Where the 30 mm shaft passes through each end wall of the mixer, a felt ring keeps meal in, and this cap holds and squeezes it. The felt is 50 mm across and 6 mm thick with a 29 mm bore, and should be compressed by 10 to 20 per cent against the wall. The wall has a 38 mm hole and four M6 threads on a 64 mm circle. Because the wall is a weldment, the shaft may sit up to 1 mm off that circle's centre. A flat shelf lies 42.9 mm below the shaft's axis, and the bearing's collar starts 33.8 mm out from the wall. It's a dusty spot, and 600 are needed a year.

The cap should follow the shaft, not the wall. I give it 8 mm holes for the M6 screws, so it can float 1 mm each way: the felt centres it on the shaft and then the screws are tightened. The 36 mm bore stays clear of the shaft throughout.

A recess 50 mm across and 5 mm deep takes the 6 mm felt and squeezes it by 1 mm, 17 per cent, once the cap is tight on the wall. With 3 mm of metal behind the recess the cap is 8 mm thick.

The outside diameter is 79 mm. That leaves 3.5 mm outside the screw holes and full support for the washers, and still clears the shelf by 3.4 mm. The cap is mild steel, turned and parted from bar so that recess and bore are concentric, drilled in a jig and painted.

The part in CadQuery (millimetres):

```python
"""Seal cap."""

import cadquery as cq

LOOSE = 8  # for M6 between welded parts
SEAL_D, SEAL_T, SEAL_BORE, SEAL_PCD = 79, 8, 36, 64  # the cap floats on its screws, and the felt centres it
FELT_D = 50
FELT_ROOM = 5


def ring(outside, bore, t):
    return cq.Workplane("XY").circle(outside / 2).circle(bore / 2).extrude(t)


felt_room = cq.Workplane("XY").circle(FELT_D / 2).extrude(FELT_ROOM)
seal_holes = (
    cq.Workplane("XY")
    .polarArray(SEAL_PCD / 2, 45, 360, 4)
    .circle(LOOSE / 2)
    .extrude(SEAL_T)
)

result = ring(SEAL_D, SEAL_BORE, SEAL_T).cut(felt_room).cut(seal_holes)
```
